A solar panel's junction box has a snap-on lid that must keep out water to IP67 yet come off for service. This seal rides on the lid's spigot, which is 68 x 64 mm with 2 mm corners and 5.5 mm long, and enters a bore of 73.2 x 69.2 mm with 4.6 mm corners.

That leaves 2.6 mm all round, and both walls have 1° of draft. The lid is pushed on by hand, and its latches should carry little steady load. The bore belongs to a plastic wall only 2 mm thick, which a hard seal would bow outward. Service is outdoors at -40 to +85 °C, for 20,000 boxes a year.

A solid ring squeezed across 2.6 mm would push hard on a thin wall and make the lid stiff to close. A bending lip seals with much less force. Silicone stays supple at -40 °C and lasts outdoors.

The band is 1.2 mm thick and 5.2 mm high, so it fits the 5.5 mm spigot. It is moulded 0.3 mm small on each side, and the stretch holds it on the lid. From its lower end a lip, 0.9 mm wide across its tip, slants outward and back toward the lid. Free, it reaches 3.2 mm from the band's inner face, so the bore bends it in by 0.6 mm.

Sloping this way, the lip trails as the lid goes on. Water coming in past the rim gets behind it and presses it against the bore. The mould parts at the lip's tip, the widest section, so neither half has an undercut.

The model, in FreeCAD:

```python
"""Gasket. A lip seal, drawn free. Its band is stretched onto the spigot and bears on the lid; the lip trails as it enters, and water presses it shut."""

import FreeCAD as App
import Part
from FreeCAD import Vector

BOX_W = 74
BOX_L = 70
BOX_R = 5
BOX_WALL = 2
RIB_T = 1.2
COLLAR = 1.6
SEAL_GAP, GASKET_H, GASKET_T, STRETCH = 2.6, 5.2, 1.2, 0.3  # between spigot and seat; the gasket's band
LIP_T, LIP_Z, LIP_H, SQUEEZE = 0.9, -2.5, 1.1, 0.6  # its lip, and how far the seat bends it in
RIM_W = BOX_W + 2 * COLLAR
SPIGOT_IN = BOX_WALL + SEAL_GAP

# centre of the spigot's corner rounding
inset = SPIGOT_IN - COLLAR
corner_r = max(BOX_R - inset, RIB_T)
cx = BOX_W / 2 - inset - corner_r
cy = BOX_L / 2 - inset - corner_r

tip, root = SEAL_GAP + SQUEEZE, LIP_Z - LIP_H
points = [(0, 0), (0, -GASKET_H), (GASKET_T + LIP_T / 2, -GASKET_H), (tip, LIP_Z), (tip - LIP_T, LIP_Z),
          (GASKET_T + LIP_T / 2, root), (GASKET_T, root), (GASKET_T, 0), (0, 0)]
x0 = RIM_W / 2 - SPIGOT_IN - STRETCH
section = Part.Face(Part.makePolygon([Vector(x0 + x, cy, z) for x, z in points]))

# half the ring: two sides and two corners
centre, axis = Vector(cx, cy, 0), Vector(0, 0, 1)
side = section.extrude(Vector(0, -2 * cy, 0))
corner = section.revolve(centre, axis, 90)
end = section.rotated(centre, axis, 90).extrude(Vector(-2 * cx, 0, 0))
half = [side, corner, end, corner.mirror(Vector(0, 0, 0), Vector(1, 0, 0))]

other_half = [s.rotated(Vector(0, 0, 0), axis, 180) for s in half]
gasket = half[0].multiFuse(half[1:] + other_half).removeSplitter()

result = gasket
Part.show(result)
```
